Snow and hands must be kept off the batteries of a small outdoor robot, by something that comes off without tools. Heights count from two rest studs, one on each side of the 184 mm wide battery tray, and lengths from the back of the frame's front plate. The studs stand at 53 mm. The front plate is 5 mm thick, ends 110 mm high and has two upright slots, 5 × 21 mm, 188.5 mm apart and centred 67 mm high. A post 60 mm square rises through the covered area from 0 to 60 mm. The tray ends at 295 mm, and the tallest part inside, a fuse, reaches 153.5 mm. At 389 mm there is an M5 thread in a plate 111 mm high. Sixty a year.

With slots in front and one thread behind, the cover can hook in and be held by a single wing screw. It is laser cut from 1.5 mm DC01, which folds easily, and powder coated.

The sides are 160 mm deep and rest on the studs, which puts the underside 5 mm above the fuse. At 190 mm outside, they clear the tray by 1.5 mm each. A tab on each side's front edge enters a slot; its tip is tapered so that it finds the opening.

Lips turn down at front and back, 55 and 38 mm deep. Part of the back one runs on down as a 40 mm tongue to the threaded plate, with a 7 mm hole for the M5 screw.

The front lip is the deeper one, to keep snow and fingers out: at 38 mm it would end 122 mm high, 12 mm above the front plate, and leave a slot on each side of the post. At 55 mm it reaches 5 mm below the plate's top edge, and the 6 mm between lip and plate is too narrow for a finger. The battery lead close behind it must be led 6 mm further back, or the lip strikes it when the cover slides back; this is asked of the wiring's designer.

The notch round the post is 64 mm wide, cut through the whole front lip, open to the front, and ends 8 mm behind it. The cover can therefore slide back about 6 mm and free its tabs before it lifts. Some melt water gets in there and between lip and plate, so the tray must drain.

CAD program (CadQuery, mm):

```python
"""Battery cover. Origin on its top, 160 above the rest studs and 83 behind the back of the front plate; +y points aft.

CROSS_TOP (top of the threaded plate), COVER_TOP and TAB_Z are heights above the ground.
"""

import cadquery as cq

THIN_SHEET = 1.5
THIN_BEND = 2.5
SEAM, RELIEF = 0.5, 1.5  # gap between flanges at a folded corner, and the relief under it
FRONT_Y = -83
CROSS_TOP = 346
COVER_W, COVER_FRONT, COVER_BACK, COVER_TOP, COVER_SIDE, COVER_LIP = 190, -77, 212, 395, 160, 38
FRONT_LIP = 55  # reaches 5 below the top edge of the front plate
NOTCH_W, NOTCH_BACK = 64, -15
TAB_Z, TAB_H, TAB_IN, TAB_TAPER = 292, 20, 5, (4, 2)  # tapered tabs hook into the front plate
TONGUE_W = 40
WING_Y = 306
WING_HOLE = 7
HANG = (True, True, False)


def channel(start, end, start_depth, end_depth, thickness):
    """The sharp-cornered outline of a sheet folded down at both ends."""
    return [
        (start, -start_depth),
        (start, 0),
        (end, 0),
        (end, -end_depth),
        (end - thickness, -end_depth),
        (end - thickness, -thickness),
        (start + thickness, -thickness),
        (start + thickness, -start_depth),
    ]


TAB_X = (COVER_W - THIN_SHEET) / 2
TONGUE_END = WING_Y + 12


def tab_corners():
    """Aft from the origin, and up from the cover's top."""
    tip, middle = FRONT_Y - TAB_IN, TAB_Z + TAB_H / 2 - COVER_TOP
    half = [(COVER_FRONT, TAB_H / 2), (tip + TAB_TAPER[0], TAB_H / 2), (tip, TAB_H / 2 - TAB_TAPER[1])]
    return [(y, middle + z) for y, z in half + [(y, -z) for y, z in half[::-1]]]


t, mid, half, bend = THIN_SHEET, THIN_SHEET / 2, COVER_W / 2, THIN_SHEET + THIN_BEND
foot = CROSS_TOP + mid - COVER_TOP

sides = (
    cq.Workplane("XZ", origin=(0, COVER_FRONT + bend, 0))
    .polyline(channel(-half, half, COVER_SIDE, COVER_SIDE, t))
    .close()
    .extrude(-(COVER_BACK - COVER_FRONT - 2 * bend))
    .edges("|Y and >>Z[-2]")
    .fillet(THIN_BEND)
    .edges("|Y and >Z")
    .fillet(bend)
)
lips = (
    cq.Workplane("YZ")
    .polyline(channel(COVER_FRONT, COVER_BACK, FRONT_LIP, COVER_LIP, t))
    .close()
    .extrude(half - bend, both=True)
    .edges("|X and >>Z[-2]")
    .fillet(THIN_BEND)
    .edges("|X and >Z")
    .fillet(bend)
)
tongue = (
    cq.Workplane("YZ")
    .polyline([
        (COVER_BACK - t, -COVER_LIP),
        (COVER_BACK - t, foot - mid),
        (TONGUE_END, foot - mid),
        (TONGUE_END, foot + mid),
        (COVER_BACK, foot + mid),
        (COVER_BACK, -COVER_LIP),
    ])
    .close()
    .extrude(TONGUE_W / 2, both=True)
    .edges(cq.selectors.NearestToPointSelector((0, COVER_BACK, foot + mid)))
    .fillet(THIN_BEND)
    .edges("|X and <Y and <Z")
    .fillet(bend)
)
cover = sides.union(lips).union(tongue)

for y, deep in ((COVER_FRONT + mid, FRONT_LIP), (COVER_BACK - mid, COVER_LIP)):  # lips and sides close the corners
    cover = cover.union(
        cq.Workplane("XY", origin=(0, y, -deep))
        .box(COVER_W - 2 * (t + SEAM), t, deep - bend - RELIEF, centered=HANG)
    )
for x in (-TAB_X, TAB_X):
    cover = cover.union(
        cq.Workplane("XY", origin=(x, (COVER_FRONT + COVER_BACK) / 2, -COVER_SIDE))
        .box(t, COVER_BACK - COVER_FRONT, COVER_SIDE - bend - RELIEF, centered=HANG)
    )
    cover = cover.union(
        cq.Workplane("YZ", origin=(x, 0, 0)).polyline(tab_corners()).close().extrude(mid, both=True)
    )

notch = cq.Workplane("XY", origin=(0, COVER_FRONT, -FRONT_LIP)).box(
    NOTCH_W, NOTCH_BACK - COVER_FRONT, FRONT_LIP, centered=(True, False, False)
)
wing_hole = cq.Workplane("XY").center(0, WING_Y).circle(WING_HOLE / 2).extrude(foot - t)

result = cover.cut(notch).cut(wing_hole)
```
